Between a 40 mm fan and the thin spring-steel screen over its outlet we need a distance frame. Take the fan's face as x = 0 and its axis as centre; the screen lies at x = 7.

The fan is 40 square with a 38.6 mouth, and has 3.5 holes on a 32 square. Those at (y, z) = (16, 16) and (16, -16) have locating seats 5.2 in diameter and 1.7 deep. From the other side, 5 mm hollow dowels come through the screen at (16, 16) and (-16, -16) and stand 1.35 proud. Four 3 mm screws clamp the stack.

The screen carries two latch springs, 13.6 wide, centred on y = 0. They flex outside z = ±15.8 and must be backed just inside that line.

The bay allows 40.6 square. Air at 55 °C; V-0 if plastic. 200,000 a year.

The frame is only clamped, so PC-ABS V0 will do, injection moulded in a plain two-plate tool. The parting line runs round at mid-length. Both halves are drafted 0.6° from it, and the half toward the screen is 0.08 mm smaller per side.

Outside it is 40 mm square, in line with the fan. The bore is 37.6 mm, which leaves 1.1 mm to the outside at the thinnest point. On the screen's side the bore is cut off by flats at z = ±15, so solid material backs the springs' roots.

The corners would be thick lumps, so they are cored from both faces, down to a 1.5 mm web. Hollow dowels, 5 mm in diameter and 1.5 mm high, enter the fan's two seats, and two 5.2 mm seats take the dowels from the other side. The screws pass through all of them.

The model, in OpenSCAD:

```openscad
// Spacer. Keeps the screen away from the fan's blades; drafted both ways from its parting line.

$fn = 96;

DRAFT = 0.6;
BORE_DRAFT = 1;
PLAY = 0.2;
FAN = 40;
FAN_R = 3.5;
HOLES = 32;
DOWEL_D = 5;
DOWEL_BORE = 3.2;
DOWEL_L = 1.5;
DOWEL_CHAMFER = 0.3;
SPACER_L = 7;
SPACER_BORE = 37.6;
SPACER_STEP = 0.08;
SHIELD_T = 0.15;
DUCT_X = SPACER_L + SHIELD_T;
WALL = 1.5;
LEG_ANGLE = 17;
LEG_T = 2.1;
GRIP_X = 47;
GRIP_H = 4.9;
GRILLE_Z = GRIP_H + (GRIP_X - DUCT_X) * tan(LEG_ANGLE) - LEG_T;
CORNERS = [for (y = [1, -1], z = [1, -1]) [y * HOLES / 2, z * HOLES / 2]];
PLUG_CORNERS = [CORNERS[0], CORNERS[1]];
DIAGONAL = [CORNERS[0], CORNERS[3]];
eps = 0.01;

// Stands on z = 0, with a root of eps below it
module dowel() {
    translate([0, 0, -eps])
        cylinder(d = DOWEL_D, h = DOWEL_L - DOWEL_CHAMFER + eps);
    hull() {
        translate([0, 0, DOWEL_L - DOWEL_CHAMFER - eps])
            cylinder(d = DOWEL_D, h = eps);
        cylinder(d = DOWEL_D - 2 * DOWEL_CHAMFER, h = DOWEL_L);
    }
}

// Half of the block, from the parting line
module half(size, root = 0) {
    c = size / 2 - FAN_R;
    hull()
        for (x = [-c, c], y = [-c, c])
            translate([x, y, -root])
                cylinder(
                    r1 = FAN_R + root * tan(DRAFT),
                    r2 = FAN_R - SPACER_L / 2 * tan(DRAFT),
                    h = SPACER_L / 2 + root
                );
}

// Through the block and its dowels, narrowest at the parting line
module bore(d) {
    r = d / 2;
    rotate_extrude()
        polygon([
            [0, -DOWEL_L - eps],
            [r, -DOWEL_L - eps],
            [r, 0],
            [r - SPACER_L / 2 * tan(BORE_DRAFT), SPACER_L / 2],
            [r, SPACER_L],
            [r, SPACER_L + eps],
            [0, SPACER_L + eps]
        ]);
}

// Full width up to the parting line, then between the flats
module flats() {
    w = FAN / 2;
    neck = GRILLE_Z - SPACER_L / 2 * tan(BORE_DRAFT);
    rotate([90, 0, 90])
        linear_extrude(height = FAN, center = true)
            polygon([
                [-w, -1],
                [w, -1],
                [w, SPACER_L / 2],
                [neck, SPACER_L / 2],
                [GRILLE_Z, SPACER_L],
                [GRILLE_Z, SPACER_L + 1],
                [-GRILLE_Z, SPACER_L + 1],
                [-GRILLE_Z, SPACER_L],
                [-neck, SPACER_L / 2],
                [-w, SPACER_L / 2]
            ]);
}

module spacer() {
    difference() {
        union() {
            translate([0, 0, SPACER_L / 2]) {
                mirror([0, 0, 1]) half(FAN);
                half(FAN - 2 * SPACER_STEP, root = eps);
            }
            for (p = PLUG_CORNERS)
                translate(p) mirror([0, 0, 1]) dowel();
        }

        // flats that back the roots of the latch leaves
        intersection() {
            bore(SPACER_BORE, $fn = 192);
            flats();
        }
        for (p = CORNERS)
            translate(p) bore(DOWEL_BORE);

        // the corners are cored from both faces
        for (p = CORNERS, s = [[0.72, 1.1], [1.1, 0.72]], z = [0, SPACER_L])
            translate([p[0] * s[0], p[1] * s[1], z])
                cylinder(r = 1.2, h = SPACER_L - WALL, center = true);

        // seats for the dowels that come through the screen
        for (p = DIAGONAL)
            translate([p[0], p[1], SPACER_L - DOWEL_L - PLAY])
                cylinder(d = DOWEL_D + PLAY, h = DOWEL_L + PLAY + eps);
    }
}

// the spacer's thickness runs along x
rotate([90, 0, 90]) spacer();
```
